Design the leg of a four-legged oak side table in the early eighteenth-century English manner. Heights are from the floor, other sizes from the axis of the leg's square upper end.

- The top's underside is at 616 mm.
- Two aprons, 19 mm thick and at right angles, meet the leg's inner faces 22 mm from the axis. Their outer faces are also 22 mm out. Each inner face takes 8 x 40 mm dowels 14, 44 and 70 mm below the top, set in 10.5, 8.5 and 10.5 mm from the outer face.
- The side apron is 80 mm deep, the end apron 61 mm. Under the end apron a knee block is glued to the same face of the leg, from 555 down to 503 mm, and carries on the knee's curve, up to 42 mm from the axis. The lowest dowel there enters this block. One leg serves all four corners, so either inner face may be the end one.
- A brace bears on the inner corner, 25.1 mm from the axis on the diagonal, with a 4 mm screw at 586 mm entering 16 mm.
- A hanging leaf's inner face is 47.8 mm out. Its 3.5 mm bumper must find the leg at 485 mm.
- The floor contact reaches at least 25 mm out towards each side, against tipping.
- Two legs may carry the full 418 N.
- 1,600 a year.

A cabriole leg suits the period and brings the foot outward: its floor pad reaches 34 mm from the axis towards each side. The knee swells to about 44 mm out, where the leaf's bumper meets it.

The leg is oak, grain lengthwise, carved by a router from a 70 mm square blank, one side and then the other. From the inner faces to the knee it spans about 66.5 mm. Convex sections suit a ball cutter. The upper end stays a 44 mm square post, which is the datum for boring. A 12 mm flat on its inner corner seats the brace.

The ankle is the weakest section, 23.5 mm across at 125 mm height. With 209 N on one foot and 40.5 mm between the centres of pad and ankle, the bending stress is 8.5 N m / 1,270 mm³ = 7 MPa, low for oak.

Dowel holes are 21 mm deep. Set near the outer faces, the holes from the two inner faces pass each other without meeting.

CAD program (build123d, mm):

```python
"""Leg. Standing under its post's axis, knee and toe toward +x +y."""

from functools import cache
from math import cos, pi, radians, sin, sqrt
from build123d import *

HEIGHT = 635
BOARD = 19
UNDER = HEIGHT - BOARD
POST = 44
APRON = 19
DOWEL = 8
DOWEL_DEPTH = 21
DOWEL_SPOTS = [(10.5, 14), (8.5, 44), (10.5, 70)]  # from the outer face and the top: three to a side apron; at the ends the lowest holds the knee block
CORNER_DEPTH = 60
POST_FLAT = 12
CORNER_SCREW = (4, 35)
PILOT = 2.8
DRILL_POINT = 0.3  # of the diameter, at 118 degrees
PAD = [(0, 15, 42.5, 26, 2, 0), (6, 12.5, 44.5, 30, 2, 1), (14, 10, 46, 33, 2, 4), (26, 3, 49, 40, 2, 8), (39, -7, 53, 47, 2, 12)]
SHANK = [PAD[-1], (47, -11, 38, 44, 2, 10), (57, -15, 22.5, 38, 2, 7), (72, -18.5, 10, 31, 2.1, 3), (92, -21.5, 3, 25.5, 2.2, 0),
         (125, -23.5, 0, 23.5, 2.4, 0), (180, -23.5, 3, 26.5, 2.7, 0), (245, -21.5, 12, 34, 3, 0), (320, -17, 27.5, 44, 3.4, 0),
         (390, -12, 43, 55, 3.8, 0), (440, -10, 52, 64, 4.2, 0), (475, -15, 55.5, 75, 4.8, 0), (500, -31, 55.5, 89, 5.5, 0),
         (520, -42, 53, 95, 6, 0), (537, -44, 45, 89, 6, 0), (550, -44, 33, 77, 6, 0), (560, -44, 22, 66, 6, 0)]
POST_FOOT, KNEE_BLEND = 525, 8
CORNER = Pos(-POST / 2, -POST / 2, UNDER - CORNER_DEPTH / 2) * Rot(Z=-45) * Pos(0, POST_FLAT / 2)
POST_DOWELS = [Pos(0, 0, UNDER - drop) * at for inset, drop in DOWEL_SPOTS
               for at in (Pos(-POST / 2, POST / 2 - inset) * Rot(Y=-90), Pos(POST / 2 - inset, -POST / 2) * Rot(X=90))]
POST_PILOT = CORNER * Rot(X=90)
POST_PILOT_DEPTH = CORNER_SCREW[1] - APRON + 1


def turned(*profile):
    with BuildPart() as part:
        with BuildSketch(Plane.XZ):
            Polygon(*profile, align=None)
        revolve(axis=Axis.Z)
    return part.part


def bore(places, d, depth):
    """Blind holes with the drill's point, each from just outside its mouth."""
    drill = turned((0, -depth - DRILL_POINT * d), (d / 2, -depth), (d / 2, d / 2), (0, d / 2))
    add([at * drill for at in places], mode=Mode.SUBTRACT)


def leg_section(z, heel, toe, width, fullness, lean):
    """A rounded square that stands on the diagonal."""
    points = []
    for k in range(48):
        a = pi + k * pi / 24
        r = ((abs(cos(a) + sin(a)) ** fullness + abs(cos(a) - sin(a)) ** fullness) / 2) ** (-1 / fullness)
        along = r * cos(a) * (toe - heel) / 2
        points.append(((heel + toe) / 2 + along, r * sin(a) * width / 2, z - along * sin(radians(lean))))
    return Rot(Z=45) * Face(Wire([Edge.make_spline([Vector(p) for p in points], periodic=True, parameters=list(range(49)))]))


@cache
def leg_shape():
    with BuildPart() as leg:
        loft([leg_section(*row) for row in PAD])
        loft([leg_section(*row) for row in SHANK])
        with BuildSketch(Plane.XY.offset(POST_FOOT)):
            Rectangle(POST, POST)
        extrude(amount=UNDER - POST_FOOT)
        with BuildSketch() as blank:  # drawn oversize: only its inner faces and corner trim the leg
            with Locations((-POST / 2, -POST / 2)):
                Rectangle(2 * POST, 2 * POST, align=Align.MIN)
            chamfer(blank.vertices().sort_by_distance((-POST, -POST))[0], POST_FLAT / sqrt(2))
        extrude(amount=UNDER, mode=Mode.INTERSECT)
        fillet(leg.edges().filter_by(GeomType.BSPLINE).sort_by(Axis.Z)[-2:], KNEE_BLEND)
    return leg.part


with BuildPart() as leg:
    add(leg_shape())
    bore(POST_DOWELS, DOWEL, DOWEL_DEPTH)
    bore([POST_PILOT], PILOT, POST_PILOT_DEPTH)

result = leg.part
```
